A quadcopter's radio receiver has a T-shaped antenna that must lie crosswise behind the tail, clear of the frame. In bad landings it gets pushed into the ground.

- Two 6 mm posts, 19 mm apart, stand on the floor plate. The holder goes over them first and rests on the plate.
- Other soft parts take 23.0 mm of the posts' 25 mm above it. The roof should squeeze the whole pile by about 0.4 mm.
- The floor plate and the guard beneath it end 6 mm behind the posts' centres. The ground is 8 mm below the plate's top face.
- The antenna's limbs are 4 mm in diameter. It is fitted by hand, without tools, and must not slip out.
- Ground contact must not break holder or antenna.
- The maker's printers take only rigid plastics.
- 3,000 a year.

It has to grip, let go by hand and fold on contact, which calls for a rubbery material. Soft plastic can't be printed here, so it is injection moulded in TPU.

The height left on the posts is 25.4 - 23.0 = 2.4 mm, which sets the thickness of the base: two rings with 5.8 mm bores, stretched onto the posts, and a 4 mm bar between them.

From each ring a tongue 4.4 mm wide runs back past the plate's edge and turns down to an eye 16 mm behind the post. The tongues bend apart to let the T in, then close on its limbs. The eyes are 3.6 mm, 0.4 under the limb, with 1.8 mm of wall.

The eyes hang to 0.9 mm above the ground, so they touch early in a tail landing, and the tongues fold up. Their inner faces have 1 degree of draft for the mould.

The part in OpenSCAD (millimetres):

```openscad
// Receiver holder. Two tongues that bend apart to take a T antenna in their eyes, and fold up when they meet the ground.

$fn = 96;

TAIL_POST = [87, 9.5];
POST_D = 6;
DRAFT = 1;                           // moulded, as the shop's printers take no soft filament
SLEEVE_D = 9;
SLEEVE_BORE = POST_D - 0.2;
RX_T = 2.4;
RX_BAR_W = 4;
TONGUE_W = 4.4;
TONGUE_OUT = TAIL_POST[1] + SLEEVE_D / 2;
EYE = [16, -3.5];                    // from the tail standoffs and the deck
EYE_D = 7.2;
EYE_BORE = 3.6;                      // for the 4 mm limbs of a T antenna
TONGUE = [[0, 0, 0], [9, 0, 5], [13.6, -6, 0], [EYE[0], EYE[1], 0], [19.4, -3, 0], [17.4, RX_T, 3.5], [0, RX_T, 0]];
eps = 0.1;


// Each child and its image across the centre line.
module pair() {
    children();
    mirror([0, 1, 0]) children();
}


function xy(c) = [c[0], c[1]];
function unit(v) = v / norm(v);

// The points of a corner p with radius r, between its neighbours.
function rounded(before, p, after, r, steps = 24) =
    r == 0 ? [p] :
    let (
        a = unit(before - p),
        b = unit(after - p),
        half = acos(a * b) / 2,
        centre = p + unit(a + b) * r / sin(half),
        start = p + a * r / tan(half) - centre,
        from = atan2(start[1], start[0]),
        sweep = sign(cross(-a, b)) * (180 - 2 * half)
    )
    [for (i = [0 : steps]) let (t = from + sweep * i / steps) centre + r * [cos(t), sin(t)]];

// A flat shape from its corners, each rounded to its own radius.
module outline(corners) {
    n = len(corners);
    polygon([
        for (i = [0 : n - 1])
            each rounded(xy(corners[(i + n - 1) % n]), xy(corners[i]), xy(corners[(i + 1) % n]), corners[i][2])
    ]);
}


module tongue() {
    difference() {
        translate([0, TONGUE_OUT, 0])
            rotate([90, 0, 0])
                linear_extrude(TONGUE_W + 1)
                    difference() {
                        union() {
                            outline(TONGUE);
                            translate(EYE) circle(d = EYE_D);
                        }
                        translate(EYE) circle(d = EYE_BORE);
                    }
        // drafted inner face
        translate([0, TONGUE_OUT - TONGUE_W, RX_T])
            rotate([DRAFT, 0, 0])
                translate([-5, -5, -20])
                    cube([30, 5, 25]);
    }
}


difference() {
    union() {
        pair() tongue();
        linear_extrude(RX_T) {
            square([RX_BAR_W, 2 * TAIL_POST[1]], center = true);
            pair() translate([0, TAIL_POST[1]]) circle(d = SLEEVE_D);
        }
    }
    pair()
        translate([0, TAIL_POST[1], -eps])
            cylinder(d = SLEEVE_BORE, h = RX_T + 2 * eps);
}
```
